On each side of a cargo drone's landing gear, a front and a rear leg stand 200 mm apart. A level member ties them together at tray height.

- Measure from its middle. At each leg, a fitting has a level eye of 16.3 mm bore, 22 mm long, centred at ±100 mm.
- An M4 bolt passes vertically through the middle of each eye.
- A landing with some forward speed pushes along the member with about 160 N.
- Crews will lift the aircraft by it. It weighs up to 45 kg without cargo, so with one person on each side, 221 N hangs at mid-span.
- The tray's edge runs alongside, 16.6 mm inboard of the eyes' axis. The tray's top is 8 mm below that axis.
- Rain and mud; the ends must be easy to close.
- Yearly need: 300.

Lifting by hand is the harder load. 221 N at the middle of a 200 mm span gives 11 N·m. A 16 mm tube with a 1.5 mm wall has a section modulus of 227 mm³, so it sees 49 MPa. The landing push adds only about 3 MPa at the bolt holes. 6061-T6 has ample reserve for both.

A hand must also close round the tube. A straight tray edge leaves only 8.6 mm beside it, and fingers need about 30 mm. The eyes fix the tube's place, so the room has to come from the tray: its designer is asked for a notch 22 mm deep and 120 mm long in the middle of each side edge, with its edges rounded. That leaves 30.6 mm. The battery box's foot ends flush with the notch, so the foot's edge is to be rounded there too. Until the tray has its notches, crews must not lift the aircraft by this tube.

A tube suits the round eyes and is light, and it needs only a saw and a drilling jig. It is painted against the weather.

The length is 222 mm, so its ends finish level with the outer faces of the eyes. They stay open there for push-in plugs.

Two 4.2 mm holes, 11 mm from each end, pass through both walls for the M4 bolts. They lie inside the eyes, where the fittings support the tube, and away from the middle, where lifting bends it most.

The part in build123d (millimetres):

```python
"""Side brace, along z from one end: its middle is at z = 111, and the bolts run along x."""

import math
from build123d import *

LEG_Y = 100
BRACE_D = 16
GEAR_WALL = 1.5
EYE_HALF = 11


def flat(edges):
    face = Face(Wire(edges))
    return face if face.normal_at().Z > 0 else -face


def outline(*corners):
    """A polygon through (x, y) or (x, y, corner radius)."""
    points, turns, edges = [Vector(c[:2]) for c in corners], [], []
    for i, p in enumerate(points):
        a, b = (points[i - 1] - p).normalized(), (points[(i + 1) % len(points)] - p).normalized()
        r, half = sum(corners[i][2:]), math.radians(a.get_angle(b)) / 2
        turns.append((p + a * r / math.tan(half), p + (a + b).normalized() * (r / math.sin(half) - r), p + b * r / math.tan(half)) if r else (p, p, p))
    for turn, after in zip(turns, turns[1:] + turns[:1]):
        if turn[0] != turn[2]:
            edges.append(Edge.make_three_point_arc(*turn))
        if (turn[2] - after[0]).length > 1e-5:
            edges.append(Edge.make_line(turn[2], after[0]))
    return flat(edges)


def turned(*profile, at=Location(), mode=Mode.ADD):
    """Revolves (radius, z) corners about z."""
    add(at * Solid.revolve(Plane.XZ * outline(*profile), 360, Axis.Z), mode=mode)


def holes(points, way, d, depth, lead=0):
    """Holes that start at the points and run along way, with a lead-in chamfer."""
    mouth = [(d / 2 + lead, 0), (d / 2, lead)] if lead else [(d / 2, 0)]
    cutter = Solid.revolve(Plane.XZ * outline((0, 0), *mouth, (d / 2, depth), (0, depth)), 360, Axis.Z)
    add([Plane(p, z_dir=way) * cutter for p in points], mode=Mode.SUBTRACT)


def tube(d, wall, length):
    turned((d / 2 - wall, 0), (d / 2, 0), (d / 2, length), (d / 2 - wall, length))


X = Vector(1, 0, 0)
Z = Vector(0, 0, 1)
BRACE_L = 2 * (LEG_Y + EYE_HALF)
BRACE_HOLES = [EYE_HALF, BRACE_L - EYE_HALF]
BOLT_HOLE = 4.2


def gear_tube(d, wall, length, bolts, way):
    tube(d, wall, length)
    holes([Z * z - way * d for z in bolts], way, BOLT_HOLE, 2 * d)


with BuildPart() as part:
    gear_tube(BRACE_D, GEAR_WALL, BRACE_L, BRACE_HOLES, X)

result = part.part
```
